- Output shaft of a toy's walking gearbox, at 150 rpm. It drives four leg eccentrics and a tail crank.
- Places along it, from the gearbox's middle: tail crank from -9.0 to -5.0 mm with a blind hole that ends at -8.2 mm, eccentrics from -4.8 to +4.8 mm, drive clutch from +5.0 to +8.9 mm. A cover closes the space at +9.2 mm.
- The crank's and clutch's hubs, 4.4 mm outside, are the journals. They run in plates centred at -5.6 and +5.6 mm.
- All six pieces are pushed on by hand tools. Their holes can be shaped to suit the shaft.
- Two eccentrics stand half a turn from the other two, and none may slip round.
- Torque: 26 mN m running, 38 mN m when the clutch slips.
- Side load: 32 N from one leg's link when a child twists that leg.
- 100,000 a year, greased, indoors.

Six pieces must keep their angles without keys, pins or flats cut at set places. Hexagon bar does that along its whole length and allows steps of 60 degrees, which include the half turn.

The bar is 2.5 mm across flats, or 2.9 mm across corners. That leaves about 0.75 mm of wall in the 4.4 mm hubs. One link pulling at mid-span bends the shaft with 32 x 11.2 / 4 = 90 N mm. Counted as a 2.5 mm round, the stress is 58 MPa; the 38 mN m of torque adds 12 MPa of shear. Steel carries both easily.

The shaft is cut to 17.1 mm, from -8.2 to +8.9 mm. It fills the crank and clutch and stays 0.3 mm off the cover. Free-cutting steel saws cleanly. Both ends are chamfered to 1.9 mm so that they enter the tight holes without shaving them. No other machining is needed.

The part in CadQuery (millimetres):

```python
"""Crank shaft. Z = 0 is its crank end, at -8.2 mm from the gearbox's middle; +Z points to the clutch."""

import cadquery as cq

THIN = 1.2
HEX = 2.5
HEX_TIP = 1.9
WHEEL_W = 2.4
OUTPUT_AT = 0.3
CRANK_W = 2.6
CRANK_CAP = 0.8
LEG_BOX = dict(face=5, out=(-2.8, 61.5), teeth=34, second=-36, motor=(2, 46), side=1, can=(20, 15, 25), boss=6, shaft=2, crank=0,
               posts=[(-11.8, 69), (6.5, 68.4), (-7.7, 37.9)], lugs=[(16.6, 57.8)], dowels=[(-14, 63), (-4, 41.2)])


def floor(box):
    return box["face"] + THIN


def shaft_ends(box):
    return -floor(box) - 0.2 - CRANK_W + CRANK_CAP, floor(box) + OUTPUT_AT + WHEEL_W


box = LEG_BOX

low, high = shaft_ends(box)
tips = (
    cq.Workplane("XZ")
    .polyline([(0, 0), (HEX_TIP / 2, 0), (HEX_TIP / 2 + 1, 1), (HEX_TIP / 2 + 1, high - low - 1), (HEX_TIP / 2, high - low), (0, high - low)])
    .close()
    .revolve(360, (0, 0, 0), (0, 1, 0))
)

result = (
    cq.Workplane("XY")
    .polygon(6, HEX, circumscribed=True)
    .extrude(high - low)
    .intersect(tips)
)
```
